Floor and long sides of the enclosure for a battery cart's electrics, under a deck hatch. Separate end plates and a lid complete it. Positions are from the floor's centre, x across the box and y along it.

- Room: 450 mm in x between two beams, y from −450 to 600, and 140 mm high.
- Stands on two bars with M8 threads at x = ±165, y = −160 and 280. The same screws hold a mounting plate of 370 × 610 mm, centred at y = 60.
- Lid: its inside is held 128.6 mm above the box's underside, with an 8 mm foam seal that should be squeezed by 30 %.
- Eleven cables of 7 to 13 mm enter from below through M20 glands, 25 mm across flats, which must be reachable with a spanner.
- Dust, scale and drips from the hatch gap. 100 a year.

Drips come from above and dirt settles everywhere, so the corners matter most. A pan folded up on four sides leaves a slit at each corner. I fold only the floor and the two long sides, as a U, and leave the ends to full plates welded all round.

The seal sets the height: 8 mm of foam squeezed by 30 % is 5.6 mm, and 128.6 less that is 123 mm. The width is 400 mm, which leaves 25 mm to each beam for the lid's rim. With its ends on, the box is 780 mm long: the mounting plate plus a strip for the glands.

That strip holds two staggered rows of 20.5 mm holes, six and five, at 56 mm pitch. They lie clear of the mounting plate, so the nuts inside can be reached, and the pitch leaves about 30 mm between gland hexagons for a spanner.

It is 2.28 mm S235, laser-cut with all its holes and then folded twice.

The part in OpenSCAD (millimetres):

```openscad
// Control box. Floor and long sides; the ends are welded on all round, which leaves no open corner.

$fn = 96;

T_2 = 2.28;
CLEAR_8 = 9;
BOX = [400, 780, 123];
BOX_T = T_2;
BOX_BEND = 2.5;
BOX_SCREWS = [330, 440];
CARRIER_Y = 60;
GLAND_D = 20;  // M20 x 1.5
GLAND_PITCH = 56;
GLAND_ROWS = [-345, -285];
GLANDS = [
    for (k = [0:5]) [(k - 2.5) * GLAND_PITCH, GLAND_ROWS[0]],
    for (k = [0:4]) [(k - 2) * GLAND_PITCH, GLAND_ROWS[1]]
];
SIDES = [-1, 1];
eps = 0.01;

function grid_of(x, y) = [for (i = SIDES, j = SIDES) [i * x / 2, j * y / 2]];

// [x, y, diameter]
BOX_HOLES = [
    for (p = grid_of(BOX_SCREWS[0], BOX_SCREWS[1])) [p[0], CARRIER_Y + p[1], CLEAR_8],
    for (p = GLANDS) [p[0], p[1], GLAND_D + 0.5]
];

// A rectangle standing on the x axis, with its two lower corners rounded.
module trough(width, height, radius) {
    hull() {
        for (i = SIDES)
            translate([i * (width / 2 - radius), radius])
                circle(r = radius);
        translate([-width / 2, height / 2])
            square([width, height / 2]);
    }
}

// The section of the sheet, with the inner radius bend at each corner.
module folded(width, height, thick, bend) {
    difference() {
        trough(width, height, bend + thick);
        translate([0, thick])
            trough(width - 2 * thick, height - thick + eps, bend);
    }
}

difference() {
    rotate([90, 0, 0])
        linear_extrude(height = BOX[1] - 2 * BOX_T, center = true)
            folded(BOX[0], BOX[2], BOX_T, BOX_BEND);
    for (h = BOX_HOLES)
        translate([h[0], h[1], -eps])
            cylinder(d = h[2], h = BOX_T + 2 * eps);
}
```
